We need the lowest frame of a small four-wheeled robot car. It carries two gearmotors side by side and joins them to the other end of the car.

Datum: centre of the frame in plan, z = 0 at its top face, x across the car.
- Motor ears stand on the top face, pinned at x = ±24, y = ±16.
- Two lengthwise beams are pinned on top at x = ±8, y = -16.
- Pins: 4.8 mm, 4.94 over their ribs. The collar is 5.8 across and reaches 0.8 into each part. Lips 5.6 across catch 7.1 below the top face and end at 7.9.
- Other holes should keep the 8 mm building pitch.

Each wheel pushes up with as much as 3.1 N, 24 mm outboard of the ears, and its motor can twist with 0.08 N m. Keep above z = -12 and within x = ±33. Indoor use, pinned and unpinned by pupils. 10,000 a year.

The pins settle the height. Their lips catch 7.1 mm down, and a 0.9 mm counterbore below that hides them, so the frame is 8 mm high. Holes are 4.85 mm with 6 mm counterbores at both ends.

The wheel's 3.1 N, 24 mm out, puts 37 N mm on each of two pins, and the motor's twist 2.5 N, so strength is easy. Racking matters more. I make a ring of 7.8 mm bars, seven holes by five, and close it with a 1.6 mm floor at mid-height that works as a shear panel. The floor has a 16 x 12 mm window. It also runs through the two end bars and blocks eight of their holes at half depth. I keep the two for the lengthwise beams open.

ABS, injection moulded, suits 10,000 a year. The bars are drafted 0.6° both ways from the middle, and pockets 2.8 mm deep between the holes keep the sections thin.

CAD program (CadQuery, mm):

```python
"""Base frame. Seven holes by five, with a floor under the motors. The tie beams are pinned to the bar at -y.
Here z = 0 is at mid-height, 4 mm below the top face that is the brief's datum."""

from math import radians, tan
import cadquery as cq

DRAFT, FINE_DRAFT = 1.0, 0.6
PITCH = 8.0
BEAM_W = 7.8
HOLE_D = 4.85
CBORE_D, CBORE_H = 6.0, 0.9
POCKET = [(-0.4, 1.7), (0.4, 1.7), (1.1, 2.7), (-1.1, 2.7)]  # core-out between two holes
POCKET_H = 2.8
TIE_X = PITCH
FRAME_X = 3 * PITCH
FLANGE_T = 1.6
FLOOR_WINDOW = (2 * PITCH, 1.5 * PITCH)  # in the base frame, between the motors


def lean(depth, draft=FINE_DRAFT):
    """How far a drafted wall leans over its depth."""
    return depth * tan(radians(draft))


def turned(profile):
    """A body of revolution about z through the points (radius, z)."""
    return cq.Workplane("XZ").polyline(profile).close().revolve(360, (0, 0, 0), (0, 1, 0))


def pin_hole(length=PITCH):
    """The room of a Technic pin hole along z, counterbored at both ends."""
    end, step = length / 2, length / 2 - CBORE_H
    half = [(HOLE_D / 2, step), (CBORE_D / 2 - lean(CBORE_H, 2 * DRAFT), step), (CBORE_D / 2, end), (0, end)]
    return turned(half + [(r, -z) for r, z in reversed(half)])


def core_outs():
    """The four pockets between two neighbouring holes of a beam along x."""
    return (
        cq.Workplane("XY", origin=(0, 0, -PITCH / 2))
        .polyline(POCKET).close()
        .polyline([(-px, -py) for px, py in POCKET]).close()
        .extrude(POCKET_H, taper=DRAFT)
        .mirror("XY", union=True)
    )


x, y = FRAME_X, 2 * PITCH

# the ring of beams, drafted both ways from its middle plane
opening = (
    cq.Workplane("XY", origin=(0, 0, -PITCH / 2))
    .rect(2 * x - BEAM_W + 2 * lean(PITCH / 2), 2 * y - BEAM_W + 2 * lean(PITCH / 2))
    .extrude(PITCH / 2, taper=FINE_DRAFT)
    .mirror("XY", union=True)
)
frame = (
    cq.Workplane("XY")
    .rect(2 * x, 2 * y)
    .offset2D(BEAM_W / 2)
    .extrude(PITCH / 2, taper=FINE_DRAFT)
    .mirror("XY", union=True)
    .cut(opening)
)

# pin holes: the long bars, then the rest of the short ones
hole = pin_hole().val()
long_holes = cq.Workplane("XY").rarray(PITCH, 2 * y, 7, 2).eachpoint(lambda loc: hole.moved(loc))
short_holes = cq.Workplane("XY").rarray(2 * x, PITCH, 2, 3).eachpoint(lambda loc: hole.moved(loc))
frame = frame.cut(long_holes).cut(short_holes)

# the floor closes the holes it crosses, except those for the tie beams
window = (
    cq.Workplane("XY", origin=(0, PITCH / 2 - 1, 0))
    .box(*FLOOR_WINDOW, 2 * FLANGE_T)
    .edges("|Z")
    .fillet(1)
)
floor = (
    cq.Workplane("XY")
    .rect(2 * x - BEAM_W + 1, 2 * y + BEAM_W - 1)
    .pushPoints([(-TIE_X, -y), (TIE_X, -y)])
    .circle(CBORE_D / 2)
    .extrude(FLANGE_T / 2, both=True)
    .cut(window)
)

# core-outs between the holes
pockets = core_outs()
along_x = pockets.val()
along_y = pockets.rotate((0, 0, 0), (0, 0, 1), 90).val()
long_pockets = cq.Workplane("XY").rarray(PITCH, 2 * y, 6, 2).eachpoint(lambda loc: along_x.moved(loc))
short_pockets = cq.Workplane("XY").rarray(2 * x, PITCH, 2, 4).eachpoint(lambda loc: along_y.moved(loc))

result = frame.union(floor).cut(long_pockets).cut(short_pockets)
```
